The cover of a small drone has a thin skirt that cannot take a screw. A block glued inside it gives the screw something to hold. Each aircraft has four, which makes 1,600 a year.
- Datum: the screw's axis at the top face of the bottom plate, on which the block stands.
- The cover is 1.8 mm ASA. Its inner face is 11.6 mm outward of the datum at the plate and leans inward by 3 degrees going up.
- An M3 x 10 screw comes from below through 4 mm of plate and pan, into a heat-set insert 6 mm long, made for a 4 mm hole.
- Load: a hand tugging the cover, 50 N on one block.
- Room, at the tightest of the four places: 8 mm inward to the top plate's edge, which the block must pass when the cover is lifted off, and 9.7 mm to the corner of an arm's clamp; along the wall, 13.5 mm toward the arm, where the flat ends, and 23 mm the other way to an aerial's nut.
- Rain and sprayed chemicals reach the outside of the joint.

The glue has to hold, so the block is ASA like the cover: one adhesive suits both faces, and they expand alike.

Its outer side leans 3 degrees with the wall, leaving 0.03 mm for glue. It is 24 mm long and 12 mm high, which gives 288 mm² of bond. At 50 N that is under 0.2 MPa.

The section is 17 mm wide at the foot, so 5.4 mm of material lies inward of the screw's axis and the insert is well surrounded. A plain 4 mm hole runs right through. The screw has 6 mm left after plate and pan, just the insert's length.

With one constant section, the shop bevels a long strip, saws it to length and drills it. No mould is needed, and the same piece serves both sides of the aircraft when turned round.

The model, in OpenSCAD:

```openscad
// Canopy block.

$fn = 96;

ARM_Z = 442;
DECK_GAP = 45;
FLOOR_Z = ARM_Z - DECK_GAP / 2;
CANOPY_Z = 408;
CANOPY_WALL = 1.8;
CANOPY_DRAFT = 3;
CANOPY_SIDE = 134;
BLOCK_L = 24;
BLOCK_W = 17;
BLOCK_H = 12;
BLOCK_X = 120;

function wall(z) = CANOPY_SIDE - CANOPY_WALL / cos(CANOPY_DRAFT)
    - (FLOOR_Z + z - CANOPY_Z) * tan(CANOPY_DRAFT) - BLOCK_X - 0.03;

// Across a canopy block, from its screw: the outer side leans with the canopy's wall.
module block_section() {
    polygon([
        [wall(0) - BLOCK_W, 0],
        [wall(0), 0],
        [wall(BLOCK_H), BLOCK_H],
        [wall(0) - BLOCK_W, BLOCK_H]
    ]);
}

module block() {
    difference() {
        rotate([90, 0, 0])
            linear_extrude(height = BLOCK_L, center = true)
                block_section();
        cylinder(r = 2, h = 3 * BLOCK_H, center = true);
    }
}

block();
```
